Where a robot joint turns, a rubber band on the output side seals against the housing, and something must let its lip slide without grease at 30 rpm; 9,000 joints a year need it, in dust and splashes. The housing offers a seat 113 mm across and 1.2 mm long, ending at a shoulder 116 mm across, and the band's edge runs 2.2 mm in front of that shoulder with a lip that stands 0.4 mm proud at about 114 mm diameter. Nothing may stand out beyond the 116 mm shoulder, and the lip's light push is the only load.

The lip rubs at π × 0.114 × 0.5 = 0.18 m/s and gets no grease, so I choose PTFE, which runs dry against rubber. The ring is turned and parted from tube; a section this plain needs no mould.

It is 2 mm wide. Against the shoulder it ends 0.2 mm short of the band's edge, so only the lip touches it, pressed back from 0.4 to 0.2 mm. The ring overhangs its 1.2 mm seat by 0.8 mm.

The bore is 113.1 mm, 0.1 mm over the seat, and the ring is glued to the bare seat with epoxy. With a bore 0.09 mm under the seat it would grip by its own tension, but only while it is cool. PTFE grows by about 0.0001 per kelvin more than the aluminium housing, which is 0.011 mm across the seat, so such a ring would be loose once the joint is 8 K warmer, and a working joint gets warmer than that. Shoulder and lip would still hold it endways, but it could turn with the lip. Glue holds on PTFE only where it is etched, so the tube's bore is etched before the rings are parted; the face under the lip is cut afterwards and stays slippery. At 40 K warmer the glue holds back 0.4% of growth. At a stiffness of about 500 MPa that is 2 MPa along the ring, and 2 × 1.35 × 2 / (56.5 × 1.2) = 0.08 MPa on the glue, where etched PTFE bears several.

The outside is 115.8 mm, which still covers the lip. A ring of 116 mm, stretched over the seat, would become 116.09 mm and stand 0.045 mm out beyond the shoulder; glued, it could stand out 0.05 mm on one side. At 115.8 mm it stays at least 0.05 mm inside the shoulder, even if it sits hard to one side in its glue.

CAD program (build123d, mm):

```python
"""Large sliding ring. z runs along the joint's axis: the housing's shoulder is at z = -62.3, and the band lies toward -z."""

import math
from build123d import *

class Large:
    name = "Large"
    r, wall = 58, 3.5
    seam, front = -71, -63.5  # middle of the output coupling; front edge of the housing
    blend = (2, 16)  # between barrel and port: in the crotch, on the flanks
    rim, slope = 38.5, 20  # the cap's seat rises toward the port
    top, tilt, cap_r, cap_edge = 64, 9, 55, 5
    columns, column_r, posts = (45, 135, 225, 315), 49.5, (32, 22, 22, 32)
    gear, gear_r, gear_screw_r, screws, m = 25, 55, 51, 12, 4  # hat-type strain wave gear
    floor, brim, race, ring = -30, 3, 21, 10  # gear seat; widths of brim, main bearing and rigid ring
    ring_r, ring_screw_r, ring_screws, pitch_r, roller_r, roller = 42.5, 38.5, 16, 31.75, 44, 5
    gear_screw, ring_screw, cord, floor_wall = 35, 25, 1, 4.5
    skirt_r, seal_r, seal_w = 44.5, 47.5, 4  # output seal
    stator_r, gap_r, rotor_bore_r, stack, coil, bare = 42.5, 31.5, 25.5, 18, 5.5, 2.2  # frameless motor
    stack_z, sleeve_r, motor_torque = -17, 2.3, 1.85
    shaft_r, end_r, flat, shaft_bore_r, shaft_seal_r = 17.5, 16, 15, 12, 21
    bearing, bearing_r, bearing_w, shim_r, preload, preload_force = "6707", 22, 5, 19.5, 1.5, 100
    brake_force, brake_rate, brake_waves = 165, 25, 6  # N, N/mm; the star slips at 2.1 N m, 210 N m at the joint
    pin_r, star_root, star_waist = 36, (20.5, 2.7, 4.5), (19.3, 16)  # an arm's root: radius, half width, fillet; the ring between two arms: radius, fillet
    tube_r, tube_bore_r, tube_seat_r, tube_bearing, tube_bearing_r = 10, 8.5, 9.5, "6704", 13.5
    tube_seal_r, tube_seal_w = 13, 4
    washer_r, clip_t, clip_w, groove_r = 21, 0.65, 2.4, 15.55  # friction washer; spiral circlip and its groove
    code_r, reader_r, pole_pairs, motor_reader_angle = 28, 24.25, 64, 235  # encoder rings; the readers lie 1.8 inside the master track
    lead_r, lead_angle = 37, 158  # motor lead
    cup_r, fixings, seats, dowels, pad = 43, (75, 165, 195, 285), (35, 145, 215, 325), (180, 300), (52, 128)  # bearing plate's wall, angles on it
    plugs = {"shaft": ((4, -31.5), 0), "port": ((31.5, 0), 90), "motor": ((0, 29.5), 0), "brake": ((-30, -22), 0),
             "wrists": ((20, -25.5), 40)}  # place and angle on the board
    rated, peak, phase_wire, phase_amps = 140, 150, "AWG16 PTFE", 11  # lasting torque: the motor's, geared at 75% efficiency


class Small:
    name = "Wrist"
    r, wall = 38, 3
    seam, front = -53.75, -49
    blend = (3, 11)
    rim, slope = 24, 23
    top, tilt, cap_r, cap_edge = 55, 0, 35, 6
    columns, column_r, posts = (60, 180, 300), 29.5, (22, 22, 22)
    gear, gear_r, gear_screw_r, screws, m = 14, 35, 32, 8, 3
    floor, brim, race, ring = -25.5, 2.5, 14, 6
    ring_r, ring_screw_r, ring_screws, pitch_r, roller_r, roller = 25, 22, 8, 17.8, 27, 3
    gear_screw, ring_screw, cord, floor_wall = 25, 16, 0.6, 3.5
    skirt_r, seal_r, seal_w = 26.5, 28.5, 2.5
    stator_r, gap_r, rotor_bore_r, stack, coil, bare = 25, 17.5, 13, 14, 4, 1.6
    stack_z, sleeve_r, motor_torque = -14, 1.9, 0.42
    shaft_r, end_r, flat, shaft_bore_r, shaft_seal_r = 10, 9, 8.4, 6.5, 13
    bearing, bearing_r, bearing_w, shim_r, preload, preload_force = "6704", 13.5, 4, 11.5, 1, 50
    brake_force, brake_rate, brake_waves = 50, 10, 4  # N, N/mm; the star slips at 0.37 N m, 37 N m at the joint
    pin_r, star_root, star_waist = 20.5, (12.5, 1.8, 2), (12, 8)
    tube_r, tube_bore_r, tube_seat_r, tube_bearing, tube_bearing_r = 5, 4, 4.6, "6700", 7.5
    tube_seal_r, tube_seal_w = 7, 3
    washer_r, clip_t, clip_w, groove_r = 12, 0.55, 1.4, 8.7
    code_r, reader_r, pole_pairs, motor_reader_angle = 15, 11.25, 32, 55
    lead_r, lead_angle = 21.3, 230
    cup_r, fixings, seats, dowels, pad = 26, (75, 195, 315), (42, 162, 282), (208, 328), (76, 154)
    plugs = {"shaft": ((0, -18), 0), "port": ((18.5, 1), 90), "motor": ((-6.8, 15.3), 204), "brake": ((-20, -10), 0)}
    rated, peak, phase_wire, phase_amps = 14, 28, "AWG22 PTFE", 2.2  # lasting torque: the gear's limit


BAND_T = 1.5
SLIDE_W = 2
SLIDE_SEAT = 1.2
BOND = 0.05  # room for the glue, all round
PLATE_LIP = 1.2
FLANGE_T = 5
SHIM_T = 0.3
STAR_T = 1.5
WASHER_T = 1
WAVE_H = 2.5
STAR_CLEAR = 0.5
BUSH_BORE = 5
CUP_H = 14.5
READER = (5, 5, 0.9)
READER_GAP = 0.4
MOTOR_READER = (2.1, 12.5, 9)
CODE_WEB = 1.5
TIE_TAIL = 7.5
for j in (Large, Small):
    j.race_z = j.floor - j.brim - j.race
    j.ring_z = j.race_z - j.ring
    j.screw_seat = j.front + j.m + 0.5
    j.cam_z, j.cam_top = j.ring_z + 1, j.race_z + 2
    j.front_z, j.rear_z = j.stack_z - 2.5, j.stack_z + j.stack + 3.5  # the shaft's shoulders at its bearings
    j.shim_z = j.rear_z + j.bearing_w
    j.deck = j.shim_z + SHIM_T + j.preload + PLATE_LIP  # floor of the bearing plate's cup
    j.star_z = j.deck + 0.5 + WASHER_T
    j.code_z = j.star_z + STAR_T + WASHER_T + WAVE_H  # the brake's spring holds the motor encoder's ring against the circlip
    j.clip_z = j.code_z + CODE_WEB
    j.shaft_end = j.clip_z + 2
    j.board_z = j.deck + CUP_H
    j.track_z = j.board_z - READER[2] - READER_GAP  # face of the output encoder's ring
    j.tie_z = j.ring_z - FLANGE_T - TIE_TAIL / 2
    j.board_r = j.column_r + 4
    j.star_r = j.pin_r - BUSH_BORE / 2 - STAR_CLEAR
    j.motor_reader_r = j.code_r + READER_GAP + MOTOR_READER[0] / 2
    j.way_x = j.stator_r + 2  # plate and board are cut back to here for the bus wires
PITCH = {2.5: 0.45, 3: 0.5, 4: 0.7, 5: 0.8, 6: 1, 8: 1.25}


def tan(degrees):
    return math.tan(math.radians(degrees))


def corners(points):
    """A closed outline as (point, middle of the arc that leads to it or None). A third number rounds its corner, or chamfers it if negative."""
    path = []
    for before, here, after in zip(points[-1:] + points[:-1], points, points[1:] + points[:1]):
        p, size = Vector(*here[:2]), here[2] if len(here) > 2 else 0
        a, b = (Vector(*before[:2]) - p).normalized(), (Vector(*after[:2]) - p).normalized()
        half = math.radians(a.get_angle(b)) / 2
        if size > 0:
            reach = size / math.tan(half)
            path += [(p + a * reach, None), (p + b * reach, p + (a + b).normalized() * (size / math.sin(half) - size))]
        else:
            path += [(p - a * size, None), (p - b * size, None)] if size else [(p, None)]
    return path


def outline(points, plane=Plane.XZ):
    path = corners(list(points))
    edges = [Edge.make_three_point_arc(a, middle, b) if middle else Edge.make_line(a, b) for (a, _), (b, middle) in zip(path[-1:] + path, path)]
    return plane * Face(Wire(edges))


def ring_profile(inner, outer, z0, z1, edge=0.0):
    return [(inner, z0, -edge), (outer, z0, -edge), (outer, z1, -edge), (inner, z1, -edge)]


def drilled(bore):
    """Diameter and depth of the drill that goes before the tap or reamer."""
    if bore.kind.startswith("tap"):
        pitch = bore.pitch or PITCH[bore.d]
        return bore.d - pitch, bore.depth + 2 * pitch * (bore.kind == "tap")
    return (bore.d - (0.1 if bore.kind == "dowel" else 0.2), bore.depth + (bore.kind == "dowel")) if bore.kind in ("ream", "dowel") else (bore.d, bore.depth)


def drill(bores):
    """Cuts these holes in the part that is being built."""
    tools = []
    for bore in bores:
        r, (pilot, deep) = bore.d / 2, drilled(bore)
        side = [(bore.sink / 2, 0), (r, bore.sink / 2 - r)] if bore.sink else [(r, 0)]
        side += [(r, bore.depth)] + [(pilot / 2, bore.depth), (pilot / 2, deep)] * (bore.kind in ("tap", "dowel"))
        point = side[-1][1] + side[-1][0] * tan(20) * (bore.kind in ("tap", "dowel", "blind"))
        tools.append(Plane(bore.at, z_dir=bore.along) * Solid.revolve(outline([(0, 0), *side, (0, point)]), 360, Axis.Z))
    add(tools, mode=Mode.SUBTRACT)


def slide_ring_profile(j):
    """Glued by its etched bore to the housing's seat, between the shoulder and the band, whose lip presses on it; it ends 0.2 short of the turning link.
    Its outside stays 0.1 inside the shoulder's."""
    return ring_profile(j.r - BAND_T + BOND, j.r - 0.1, j.front + SLIDE_SEAT - SLIDE_W, j.front + SLIDE_SEAT)


profile = slide_ring_profile(Large)
bores = ()

with BuildPart() as part:
    revolve(outline(profile), Axis.Z)
    if bores:
        drill(bores)

result = part.part
```
